Please design the board on top of the centre trolley of a folding bed. It supports the middle of the mattress when the bed is open. When the bed is folded, the doubled mattress, about 9 kg, stands on it.

Datum: the trolley's centre, x along the bed. Three 20 mm square steel bars run across the trolley at x = -80, 0 and 80, with their tops in one plane. The two outer bars have 4 mm holes in their top faces, 292 mm to each side of the centre line, for ST4.8 countersunk screws. The mattress lies 6 mm above the bars.

The folded decks stand with their faces at x = ±162. Hinge plates swing from 405 mm to each side of the centre line outward. A 100 kg person may sit above the board. It is used indoors and wiped damp. We need 3,000 a year.

The 6 mm between bars and mattress sets the thickness, and plywood of that gauge is enough here, since the clear gaps between the bars are only 60 mm. The folded mattress stands over the middle bar.

The board is 276 mm along the bed and 640 mm across. Its edges stay 24 mm short of the upright decks, and its ends 85 mm short of the hinge plates. It reaches 48 mm past the outer bars, to give the mattress more support between the decks.

Four 5 mm holes match those in the outer bars. They are countersunk at 90 degrees to 9.5 mm, so that no screw head rubs the ticking. The corners have a 5 mm radius for the same reason. Outline, holes and countersinks are all cut on the router, and the board is painted against damp.

CAD program (CadQuery, mm):

```python
"""Trolley board."""

import cadquery as cq

FRAME_Y = 440
BIG = 25
VENT_END = 120
BOARD, BOARD_HOLE, BOARD_SINK = 6, 5, 9.5  # plywood under the mattress, and its countersunk holes
HINGE_GAP = 3  # between the trolley's 25 mm side rail and the hinge plates on each side of it
TROLLEY_Y = FRAME_Y - HINGE_GAP - BIG / 2
CROSS_L, TOP_BAR_X = 2 * TROLLEY_Y - BIG, 80  # the two outer bars under the mattress
TROLLEY_BOARD = (-138, 138, 320, 5, 5)
TROLLEY_SCREWS = [(x, side * (CROSS_L / 2 - VENT_END)) for x in (-TOP_BAR_X, TOP_BAR_X) for side in (-1, 1)]

x0, x1, half, r0, r1 = TROLLEY_BOARD

sheet = (
    cq.Workplane("XY")
    .center((x0 + x1) / 2, 0)
    .rect(x1 - x0, 2 * half)
    .extrude(BOARD)
    .edges("|Z and <X")
    .fillet(r0)
    .edges("|Z and >X")
    .fillet(r1)
    .faces(">Z")
    .workplane(origin=(0, 0, 0))
    .pushPoints(TROLLEY_SCREWS)
    .cskHole(BOARD_HOLE, BOARD_SINK, 90)
)

result = sheet
```
